The red tail light of an outdoor robot is an LED strip behind a slit in the body panel. A lens over the slit gives it colour and keeps rain out.

Datum: the robot's middle plane; heights above ground.

- Slit: 210 mm wide, from a height of 487 to 494 mm.
- Panel: its top edge is at 502 mm in the middle and falls to 488 mm at 183 mm to each side.
- Panel surface at 490 mm: an arc that runs 115 mm forward from the middle to points 185 mm to each side. In the middle it leans 19° from upright, less toward the sides: about 16° at those points.
- The lens is glued to the outside, with 0.1 mm of glue.
- It should be visible from the sides as well as from behind.
- Sun, rain and brushing past; 200 a year. Only simple, cheap tools are affordable.

A thin, even glue line needs a lens that matches the panel, and the panel's lean changes along its arc. Flat sheet cannot be wrapped round that cleanly. I thermoform 2 mm red acrylic over a simple form and trim it on a router. An injection mould would cost too much for 200 a year, and acrylic keeps its colour in the sun.

The lens is about 360 mm wide and 21 mm high in the middle. That leaves a glue land of about 8 mm above the slit and 6 mm below it, which closes it to rain. The ends taper to points where the panel's top edge falls away. They carry the red round the arc, so it shows from the sides.

The one inside corner, in the middle of the lower edge, has a 3.5 mm radius, which the router's cutter can follow.

The part in build123d (millimetres):

```python
"""Tail lens."""

import math
from functools import cache
from build123d import *

X, Y, Z = Vector(1, 0, 0), Vector(0, 1, 0), Vector(0, 0, 1)


def both(half):
    """A closed outline from its right half."""
    return [*half, *[(-a, b) for a, b in reversed(half) if a]]


HEM_Z, CREASE_Z, SHOULDER_Z = 240, 410, 510
TUMBLE = 48  # how far the skin tucks in from the crease to the hem
FLANK_X, WAIST_X, NOSE_Y, TAIL_Y = 231, 207, 484, -454
HEM = [(0, NOSE_Y - TUMBLE), (112, 422), (FLANK_X - TUMBLE, 345), (FLANK_X - TUMBLE, 275), (WAIST_X - TUMBLE, 170), (WAIST_X - TUMBLE, -50), (FLANK_X - TUMBLE, -125), (FLANK_X - TUMBLE, -305), (138, -358), (0, TAIL_Y + TUMBLE)]
CREASE = [(0, NOSE_Y), (125, 468), (FLANK_X, 356), (FLANK_X, 275), (WAIST_X, 170), (WAIST_X, -50), (FLANK_X, -125), (FLANK_X, -322), (172, -390), (0, TAIL_Y)]
SHOULDER = [(0, 390), (98, 350), (160, 284.5), (164, 232), (166, 130), (166, -50), (197, -125), (197, -282), (188, -292), (0, -420)]
TAIL_LAMP = [(0, 501), (110, 500), (130, 496), (175, 487), (128, 477), (0, 482)]
LENS_T, BOND, TRIM_R = 2, 0.1, 3.5  # BOND: the glue under what is stuck to the skin


def facing(half):
    """The outward directions on both sides of each corner of a plan outline, whose first and last stretch are arcs about the middle line."""
    def radial(mid, end):
        centre = (end[0] ** 2 + end[1] ** 2 - mid[1] ** 2) / (2 * (end[1] - mid[1]))
        return Vector(end[0], end[1] - centre).normalized()
    out = [radial(half[0], half[1]), *(Vector(a[1] - b[1], b[0] - a[0]).normalized() for a, b in zip(half[1:-2], half[2:-1])), radial(half[-1], half[-2])]
    return [(Y, Y), *zip(out, out[1:]), (-Y, -Y)]


def plan(half, z):
    left = [(-x, y) for x, y in half]
    with BuildSketch(Plane.XY.offset(z)) as sketch:
        with BuildLine():
            ThreePointArc(left[1], half[0], half[1])
            Polyline(*half[1:-1])
            ThreePointArc(half[-2], half[-1], left[-2])
            Polyline(*left[-2:0:-1])
        make_face()
    return sketch.sketch


def hull_ring(depth, upper, z):
    """The outline at a height of the lower or upper facets, depth under the skin and square to it."""
    far, far_z = (SHOULDER, SHOULDER_Z) if upper else (HEM, HEM_Z)
    leans = [(Vector(b) - Vector(a)) / (far_z - CREASE_Z) for a, b in zip(CREASE, far)]
    half, corners = [Vector(a) + lean * (z - CREASE_Z) for a, lean in zip(CREASE, leans)], []
    for at, lean, (m, n) in zip(half, leans, facing([tuple(p)[:2] for p in half])):
        a, b = (depth * math.hypot(1, lean.dot(out)) for out in (m, n))
        corners.append(tuple(at - m * a - Z.cross(m) * ((b - a * m.dot(n)) / m.cross(n).Z if m.dot(n) < 0.999 else 0))[:2])
    return corners


@cache
def hull(depth=0, beyond=0, ring_at=hull_ring):
    """The faceted body, depth under its skin, and carried on beyond hem and shoulder."""
    with BuildPart() as part:
        if depth:
            for way, start, mode in ((-1, HEM_Z, Mode.ADD), (1, SHOULDER_Z, Mode.INTERSECT)):
                past = CREASE_Z - 4 * way
                levels = [(start + way * beyond,) * 2] * bool(beyond) + [(start, start), (past, past), (past, past - 200 * way)]
                loft([plan(ring_at(depth, way > 0, at), z) for at, z in levels], ruled=True, mode=mode)
        else:
            loft([plan(HEM, HEM_Z), plan(CREASE, CREASE_Z), plan(SHOULDER, SHOULDER_Z)], ruled=True)
    return part.part


FRONT_VIEW = Plane(origin=(0, 0, 0), x_dir=X, z_dir=-Y)  # u = x, v = z; offsets run to the rear


def rounded(outline, radius, mode=Mode.ADD):
    with BuildSketch(mode=Mode.PRIVATE) as sketch:
        Polygon(*outline, align=None)
        if radius:
            fillet(sketch.vertices(), radius)
    add(sketch.sketch, mode=mode)


def trim(plane, outline, radius=0, openings=(), opening_radius=2.2, rounds=()):
    """A panel as it is seen along the way that it leaves its tool; rounds are (u, v, diameter)."""
    with BuildSketch(plane) as sketch:
        rounded(outline, radius)
        for opening in openings:
            rounded(opening, opening_radius, Mode.SUBTRACT)
        for u, v, d in rounds:
            with Locations((u, v)):
                Circle(d / 2, mode=Mode.SUBTRACT)
    return sketch.sketch


def skin(outer, inner, sketch, toward):
    """The layer of the hull between two depths, within a trim."""
    add(hull(outer))
    extrude(sketch.translate(toward * (290 if toward.Y else 100 if toward.X else CREASE_Z)), amount=200, dir=toward, mode=Mode.INTERSECT)
    add(hull(inner), mode=Mode.SUBTRACT)


def lens_trim(view, outline):
    """With round inside corners for the router."""
    wide = offset(trim(view, outline), 1.2 + TRIM_R, kind=Kind.INTERSECTION, mode=Mode.PRIVATE)
    return offset(wide, -TRIM_R, mode=Mode.PRIVATE)


def tail_lamp_trim():
    return lens_trim(FRONT_VIEW, both(TAIL_LAMP))


def lens(sketch, toward):
    """Formed to the skin, and bonded on it."""
    skin(-BOND - LENS_T, -BOND, sketch, toward)


@cache
def make_tail_lens():
    with BuildPart() as part:
        lens(tail_lamp_trim(), -Y)
    return part.part


result = make_tail_lens()
```
